Each rotor of a spray drone has a driver board that sits on the arm, a carbon tube of 60 mm outside diameter with a 2 mm wall. This housing holds one board; a second housing sits on the tube's opposite side, and the two hold each other in place. The datum is the tube's axis, midway along the housing. The board is 144 × 62 × 1.6 mm, with its outer face 48 mm from the axis, and is covered by a 150 × 68 mm heat sink on a soft pad. Four 2.9 × 16 mm thread-forming screws at ±67 and ±26 mm hold sink and board. Wires come through two openings in the tube, each 54 × 32 mm with 10 mm corner radii, centred 45 mm to either side. Spray must stay out, a board fault must not start a fire, and sink and board weigh about 0.3 kg. We use 480 a year.

At 480 a year of a shape with posts, ribs and collars, a mould pays. I use flame-retardant nylon with 30% glass, which is stiff enough to clamp with.

The floor arches over the tube with a 2.5 mm wall, so the housing straddles it and the board sits low. Collars reach into the tube's openings with at least 0.3 mm of play all round; they guide the wires past the cut carbon edges and stop the housing from sliding or turning. Silicone seals them.

Four ears with M4 holes reach past the tube. The housing ends 0.5 mm short of the tube's middle, so the screws press on the tube before the ears meet. Thin gussets stiffen each ear and leave room for a socket spanner.

Posts take the sink's screws, and small ribs push the board's long edges against the pad. These screws pass inside the sealed rim, and spray would creep in under bare heads, so each head is bedded in silicone when it is fitted, and again whenever the sink has been off. Walls have 1° of draft and everything opens in one direction, so the mould needs no slides. The gussets, 9 mm high, and the outsides of the collars would drag in the mould if they were straight, so they have the same 1°, which thins each gusset from 1.6 mm at the ear to 1.3 mm at its top.

The part in CadQuery (millimetres):

```python
"""Driver tub. Two of these clamp the arm tube between them. A bead of silicone seals each collar in its port"""

import cadquery as cq

CLEAR = {3: 3.4, 4: 4.5, 5: 5.5, 6: 6.6, 8: 9}  # clearance holes
PILOT = {2.9: 2.3, 4.2: 3.3, 4.8: 3.8}  # pilots of thread-forming screws


def grid(xs, ys):
    return [(x, y) for x in xs for y in ys]


def both(v):
    return -v, v


TUBE_D = 60
TUBE_WALL = 2
DRIVER_L = 150
DRIVER_W = 68
DRIVER_TOP = 48
TUB_WALL = 2.5
TUB_BOLTS, TUB_EAR, TUB_GAP, TUB_FLOOR, TUB_FLARE, DRAFT = grid(both(58), both(42)), 4.5, 0.5, 22, 0.8, 1
EAR_W, EAR_GUSSET = 20, 7.8  # a socket spanner fits between the gussets
SINK_SCREWS = grid(both(67), both(26))
DRIVER_PORT, PORT_L, PORT_W = 45, 54, 32  # ports for the wires in the tube; the tub's collars stand in them
BOARD_RIBS = grid(both(22), both(31.2))
BOARD_T = 1.6


def level(z):
    return cq.Workplane("XY", origin=(0, 0, z))


def rounded(points, length, width, r):
    """Rectangles with rounded corners."""
    return cq.Sketch().push(points).rect(length, width).reset().vertices().fillet(r)


def tube(r, length):
    """A cylinder along the arm tube's axis."""
    return cq.Workplane("YZ").circle(r).extrude(length / 2, both=True)


def cones(z, points, r1, r2, height):
    cone = cq.Solid.makeCone(r1, r2, height)
    return level(z).pushPoints(points).eachpoint(lambda loc: cone.moved(loc), True)


def tub_room(z, depth, inset):
    """A drafted pocket inside the tub's walls, from its mouth at z."""
    outline = rounded([(0, 0)], DRIVER_L - 2 * inset, DRIVER_W - 2 * inset, 6 - inset)
    return level(z).placeSketch(outline).extrude(depth, taper=DRAFT)


def tub_core():
    """The hollow under the tub's floor, in which the arm tube lies."""
    return (
        tub_room(TUB_GAP, TUB_FLOOR - TUB_WALL - TUB_GAP, TUB_WALL - TUB_FLARE)
        .union(tube(TUBE_D / 2, 2 * DRIVER_L))
        .union(cones(TUB_FLOOR - TUB_WALL, SINK_SCREWS, 1.8, 1.5, 10))  # cores out the posts
    )


def ports(grow):
    outlines = rounded(grid(both(DRIVER_PORT), [0]), PORT_L + 2 * grow, PORT_W + 2 * grow, 10 + grow)
    return level(TUB_FLOOR - TUB_WALL).placeSketch(outlines).extrude(DRIVER_TOP, taper=-DRAFT)


seat, (ear_x, ear_y) = DRIVER_TOP - BOARD_T, TUB_BOLTS[-1]
room = tub_room(DRIVER_TOP, TUB_FLOOR - DRIVER_TOP, TUB_WALL - 0.3).cut(tube(TUBE_D / 2 + TUB_WALL, DRIVER_L))
collars = (
    ports(-0.5)  # the draft leaves 0.3 of play at the tube's outside
    .intersect(tube(TUBE_D / 2 + 1, DRIVER_L))
    .cut(tube(TUBE_D / 2 - TUBE_WALL - 0.5, DRIVER_L))
)
ears = (
    level(TUB_GAP)
    .placeSketch(rounded(grid(both(ear_x), [0]), EAR_W, 2 * ear_y + 14, 5))
    .extrude(TUB_EAR - TUB_GAP, taper=DRAFT)
)
tub = tub_room(TUB_GAP, DRIVER_TOP - TUB_GAP, -TUB_FLARE).union(ears)
gusset = (
    level(TUB_EAR - 0.1)
    .rect(1.6, 2 * ear_y + 6)
    .workplane(offset=9.1)
    .rect(1.28, DRIVER_W)  # 1 degree of draft
    .loft()
)
for x in [s * ear_x + e for s in (-1, 1) for e in both(EAR_GUSSET)]:  # gussets beside each bolt
    tub = tub.union(gusset.translate((x, 0, 0)))

# ribs hold the board's edges up against the pad
ribs = level(TUB_FLOOR).pushPoints(BOARD_RIBS).rect(1.6, 3.2).extrude(seat - TUB_FLOOR, taper=DRAFT / 2)
tub = (
    tub.cut(room)
    .union(cones(TUB_FLOOR, SINK_SCREWS, 3.2, 2.9, seat - TUB_FLOOR))
    .union(ribs)
    .cut(tub_core())
    .union(collars)
    .cut(ports(-2))
    .copyWorkplane(level(TUB_EAR))
    .pushPoints(TUB_BOLTS)
    .hole(CLEAR[4], TUB_EAR)
    .copyWorkplane(level(seat))
    .pushPoints(SINK_SCREWS)
    .hole(PILOT[2.9], 13)  # the screws' heads are bedded in silicone
)

result = tub
```
